- Spiral track in a vibrating bowl. Steel sleeves, 10 mm in diameter and 20 mm long, hop clockwise up it in any position, and should gather along the wall.
- The wall's inside radius is 218 mm. A centre cone's skirt stands at 184.5 mm radius, and no sleeve may drop between it and the track.
- Below, a ramp delivers the sleeves 252° before the outlet. It is level across, and its top ends 9.2 mm above the bowl's seat. Sleeves may step down from it, never up.
- Above, a narrow rail takes over 35° before the outlet. Its upper face is 135.1 mm above the seat at the wall, and it falls 6° toward the wall.
- The bowl holds up to 20 kg of sleeves and shakes at 100 Hz. Lubricant is not allowed.
- Quantity: 100 a year.

The track has to gain 130 mm between ramp and rail. I spread that over 937°, or 2.6 turns, which makes 50 mm a turn and a climb of 2.25° at its middle. One turn fewer would make it 3.6°. Between turns 48 mm stay free, so even a standing sleeve passes.

It is one length of 304 flat bar, 30 × 2 mm, rolled on edge. Cutting it from sheet would mean several ring pieces, with joints where sleeves could catch. Stainless steel needs no oil against rust.

At 30 mm wide, it holds a sleeve lying across. Its inner edge is at 187.9 mm radius, 3.4 mm from the cone's skirt, so a 10 mm sleeve can't fall between.

The bar is banked 6° toward the wall, like the rail that follows, and round sleeves roll outward. The bank lifts the inner edge by 3.1 mm. At the start its top is 8.1 mm above the seat, still 1 mm below the ramp.

The model, in build123d:

```python
"""Bowl track, about the bowl's axis. z = 0 is the middle of the bar's section at its lower end, 5.6 mm above the bowl's seat; x points to that end, 252° before the outlet."""

from math import pi
from build123d import *

BOWL_D = 440
BOWL_T = 2
FLOOR_T = 3
BOWL_R = BOWL_D / 2 - BOWL_T
TRACK_W, TRACK_PITCH, OUTLET_H = 30, 50, 140
SELECTOR_TURN = 35
TRACK_TURN = 360 * (OUTLET_H - FLOOR_T - BOWL_T) / TRACK_PITCH - SELECTOR_TURN
TRACK_BANK = 6  # the track falls toward the wall, so that round parts keep to it
TRACK_R = BOWL_R - 0.1


def track_start(width):
    """The lower end of a length of track: x outward, y up, z along it."""
    radius = TRACK_R - width / 2
    return Plane((radius, 0, 0), (1, 0, 0), (0, -2 * pi * radius, TRACK_PITCH))


def wound_bar(width, turn, bank=0):
    """Flat bar wound on edge; it climbs clockwise."""
    with BuildLine(mode=Mode.PRIVATE) as path:
        Helix(TRACK_PITCH, TRACK_PITCH * turn / 360, TRACK_R - width / 2, lefthand=True)
    with BuildSketch(track_start(width), mode=Mode.PRIVATE) as bar:
        Rectangle(width, BOWL_T, rotation=-bank)
    sweep(bar.sketch, path.line, is_frenet=True)


with BuildPart() as track:
    wound_bar(TRACK_W, TRACK_TURN, TRACK_BANK)

result = track.part
```
